Each landing leg of a spraying drone is held to the body's floor by two M5 button-head screws, put in from inside. The floor is only 3.5 mm of glass-filled nylon. We want something under the heads that keeps them from pulling through.

Datum: midway between the screws, which are 42 mm apart. The heads are 9.5 mm across. In a hard landing the leg pries with about 23 N m, mostly across the screw line, and one screw pulls with up to 650 N. At the rear legs a wall passes 14 mm from the datum on each side, 18° off the screw line. Another crosses the screw line 28 mm out, 21° off square. Left and right legs are mirrored, and one piece must fit all four. Some spray and wash water gets in. We use 6,000 a year.

One plate under both heads spreads the pull and cannot turn. A bare head would press on about 47 mm² of nylon, or 14 MPa at 650 N. Half of this plate offers about 400 mm², which brings the average down to 1.6 MPa.

I cut it by laser from 3 mm stainless steel 304, which needs no coating where water gathers. It is flat, so no other forming step is needed.

The outline is a lozenge, 53 mm long and 22 mm wide in the middle, narrowing to 8 mm at the ends. The slanting walls leave room for width only near the middle, and the end wall clears the tip by about 0.5 mm. Both axes are symmetrical, so it fits left and right legs either way up. The two 5.5 mm holes give the M5 screws some play.

The model, in CadQuery:

```python
"""Leg plate. Lies on the frame's floor, and spreads the pull of a leg's screws."""

import cadquery as cq


def left_and_right(half):
    """An outline, or a list of places, from its half at +x."""
    return [*half, *[(-p[0], *p[1:]) for p in reversed(half)]]


LEG_SCREWS = 21
LEG_PLATE_T, LEG_PLATE = 3, left_and_right([(5, -11), (26.5, -4), (26.5, 4), (5, 11)])

plate = (
    cq.Workplane("XY")
    .polyline(LEG_PLATE)
    .close()
    .extrude(LEG_PLATE_T)
    .edges("|Z and (>Y or <Y)")
    .fillet(6)
    .edges("|Z and (>X or <X)")
    .fillet(3.5)
    .faces(">Z")
    .workplane(origin=(0, 0, 0))
    .pushPoints([(-LEG_SCREWS, 0), (LEG_SCREWS, 0)])
    .hole(2 * 2.75)
)

result = plate
```
